A welding positioner's columns are 200 x 200 x 8 mm tubes with 16 mm outside corner radii, open at the top. This part finishes the tube's end and gives a removable cover something to screw to. The cover is 3 mm sheet of the column's outline, held by four M6 x 10 screws on a 168 mm square. A snap-in plug closes the cover's 110 mm opening; its barbs spread to 111 mm and reach 7 mm below the sheet. A hand must get into the column when the cover is off. The part carries no working load. The shop needs 80 a year.

The plate takes the tube's own outline, 200 mm square with 16 mm corners, and lies on the sawn end. The seam is then an outside weld that can be dressed flush, so the cover sits flat.

Thickness follows from the screws. An M6 x 10 has 7 mm left under the 3 mm cover, and 7.94 mm of S355 gives it thread for all of that. At 84 mm from each centreline the holes fall in the inside corners of the tube, 8 mm from its walls, so the tap runs out into free space.

The central hole is 120 mm. That passes a hand and leaves 4.5 mm round the plug's barbs, which would foul a hole of the cover's own size.

It is laser-cut, and the four holes are tapped after welding, when heat can no longer distort them.

CAD program (CadQuery, mm):

```python
"""Top plate. It lies on the tube's sawn end; the seam is welded from outside and dressed flush."""

import cadquery as cq

COLUMN = 200
COLUMN_R = 16
PLATE_T = 7.94
HAND_HOLE = 110
CAP_PITCH = 168


def corners(w, h):
    return [(x, y) for y in (-h / 2, h / 2) for x in (-w / 2, w / 2)]


plate = (
    cq.Workplane("XY")
    .rect(COLUMN, COLUMN)
    .extrude(PLATE_T)
    .edges("|Z")
    .fillet(COLUMN_R)
    .faces(">Z")
    .workplane(origin=(0, 0, PLATE_T))
    .hole(HAND_HOLE + 10)
    .pushPoints(corners(CAP_PITCH, CAP_PITCH))
    .hole(6)     # M6
)

result = plate
```
